The elbow's gear unit needs an output piece that carries the forearm. Measure from the forearm's end face, z = 0, toward the gear.

The forearm's face has sixteen V pockets at 22.5° between Ø80 and Ø95. Their flanks slope 30° to the face. Fifteen are 8 mm wide and 2 deep; one is 14.6 wide. A split clamp pulls behind a Ø95 lip with a 30° flank, which meets a Ø90 neck at z 4.

The gear's face stands at z 9, with a Ø67 recess 2 deep and twelve M4 threads on Ø77 behind a 10 mm ring. Its Ø35 nose turns at 3,030 rpm, ends at z 7 and needs a grease seal, 35 × 42 × 4. The nose is hollow, Ø31.5, and clear inside up to screw heads at z 12.5. A ground cable tube, Ø17.96, must stand on the axis, fixed in this piece.

Worst torque is 360 N m, in an emergency stop. We need 6,000 a year.

A lip only 2.5 mm deep has to keep the teeth shut at 360 N m, so I choose 7075-T6, turned from both sides, milled for the teeth and anodised.

Fifteen equal teeth share the torque: 360 / 0.045 / 15 = 533 N each. They are 1.7 high, so they bear on their flanks and not in the pockets' roots. The sixteenth is 13 wide; it stands free in its pocket and only sets the position.

Twelve M4 screws on Ø77 take 360 / 0.0385 / 12 = 779 N each. Their holes are 4.5 mm wide, so friction has to carry this: at 0.15 each screw must pull 779 / 0.15 = 5.2 kN. Class 8.8 gives only about 4 kN and would slip, so they are class 12.9, tightened to 4.5 N m for about 6.5 kN. Their heads sit in counterbores down to z 5, 1 mm below the mating face, with 4 mm of metal under them.

A 1.5 mm pilot centres the flange in the gear's recess. The seal sits in a Ø42 groove whose floor is at z 6, which leaves a 5 mm web behind it. Inside the groove a hub grips the cable tube with 0.04 mm of press on the diameter, against a shoulder with a 16 mm hole.

CAD program (FreeCAD, mm):

```python
"""Medium output flange."""

import math
import FreeCAD as App
import Part
from FreeCAD import Vector

PLAY = 0.02  # off the radius of a pilot
LEAD = 0.4  # lead-in chamfer
CLEARANCE_HOLE = {2.5: 2.9, 3: 3.4, 4: 4.5, 5: 5.5, 6: 6.6, 8: 8.5}
CAP_HEAD = {2.5: (4.5, 2), 3: (5.5, 2.5), 4: (7, 3), 5: (8.5, 4), 6: (10, 5), 8: (13, 6)}  # diameter, key
FLANK = math.tan(math.radians(30))  # of teeth and clamp
TEETH = 16
TOOTH_BASE, TOOTH_HEIGHT, WIDE_TOOTH = 8, 1.7, 5
RELIEF = 0.2  # between the teeth, so that only their flanks bear
NECK_WIDTH = 2
SLIDE_RING = 0.5
PILOT = 1.5
TUBE_PLAY, TUBE_PRESS = 0.02, 0.02  # ground off the cable tube's radius, and its grip in the flange
CAM_SEAL_Z = -3  # the floor of the inner seal's groove, from the circular spline's face

# Medium seam
width, lip, neck, bore, teeth = 12, 47.5, 45, 40, 42.5

# Medium module
tube = 18 / 2
nose = 64.5
spline_pcd, pitch_d, screw, screws = 77, 63, 4, 12
spline_z = -62
flange_grip, flange_web = 4, 8
cam_seal = (35, 42)
flange_z = -nose - (width / 2 + SLIDE_RING)
flange_thickness = spline_z - flange_z


def corners(points):
    """A closed (r, z) outline; a third number chamfers that corner."""
    out = []
    for before, (r, z, *size), after in zip([points[-1], *points], points, [*points[1:], points[0]]):
        if not size:
            out.append((r, z))
            continue
        for other in (before, after):
            share = size[0] / math.dist((r, z), other[:2])
            out.append((r + (other[0] - r) * share, z + (other[1] - z) * share))
    return out


def section(points):
    """The face of an (r, z) outline, to be revolved."""
    outline = [Vector(r, 0, z) for r, z in corners(points)]
    return Part.Face(Part.makePolygon(outline + outline[:1]))


def tooth_outline(extra):
    """A tooth across the ring: along the rim, and depth."""
    half = (TOOTH_BASE + extra) / 2
    root, tip = half + RELIEF / FLANK, half - TOOTH_HEIGHT / FLANK
    x = bore - 2
    outline = [Vector(x, -root, RELIEF), Vector(x, root, RELIEF), Vector(x, tip, -TOOTH_HEIGHT), Vector(x, -tip, -TOOTH_HEIGHT)]
    return Part.Face(Part.makePolygon(outline + outline[:1]))


def tooth_gaps():
    """The room between the face teeth; one tooth is wider and clocks the seam."""
    base, height = Vector(0, 0, -TOOTH_HEIGHT - 1), TOOTH_HEIGHT + 1 + RELIEF
    ring = Part.makeCylinder(lip + 0.5, height, base).cut(Part.makeCylinder(teeth - 0.5, height, base))
    bars = []
    for k in range(TEETH):
        bar = tooth_outline(WIDE_TOOTH * (k == 0)).extrude(Vector(lip + 1 - (bore - 2), 0, 0))
        bars.append(bar.rotated(Vector(0, 0, 0), Vector(0, 0, 1), 360 * k / TEETH))
    return ring.cut(bars)


def flange_profile():
    """The turned blank, from the tips of the teeth to the reducer; the mating face is at z = 0."""
    top, pilot = flange_thickness, pitch_d / 2 + 2 - PLAY
    seat = tube - TUBE_PLAY - TUBE_PRESS
    depth = flange_thickness - flange_web
    root = width / 2 - NECK_WIDTH
    rim = [(lip, -TOOTH_HEIGHT), (lip, root - (lip - neck) * FLANK), (neck, root), (neck, top, 0.3)]
    # the groove for the seal on the wave generator's nose
    inner, outer, floor = tube + 3, cam_seal[1] / 2, top + CAM_SEAL_Z
    groove = [(outer, top + PILOT), (outer, floor), (inner, floor), (inner, top + PILOT)]
    return [(tube - 1, depth, LEAD), (teeth, depth), (teeth, -TOOTH_HEIGHT), *rim, (pilot, top), (pilot, top + PILOT, LEAD),
            *groove, (seat, top + PILOT, LEAD), (seat, depth + 1), (tube - 1, depth + 1)]


# the heads lie 1 mm or more under the mating face
counterbore, depth = CAP_HEAD[screw][0] + 0.5, flange_thickness - flange_grip

flange = section(flange_profile()).revolve(Vector(0, 0, 0), Vector(0, 0, 1), 360)

holes = []
for k in range(screws):
    angle = math.radians(360 * k / screws)
    place = Vector(spline_pcd / 2 * math.cos(angle), spline_pcd / 2 * math.sin(angle), 0)
    holes.append(Part.makeCylinder(CLEARANCE_HOLE[screw] / 2, flange_thickness + 1, place))
    holes.append(Part.makeCylinder(counterbore / 2, depth, place))
flange = flange.cut(holes)

flange = flange.cut(tooth_gaps())

result = flange
Part.show(result)
```
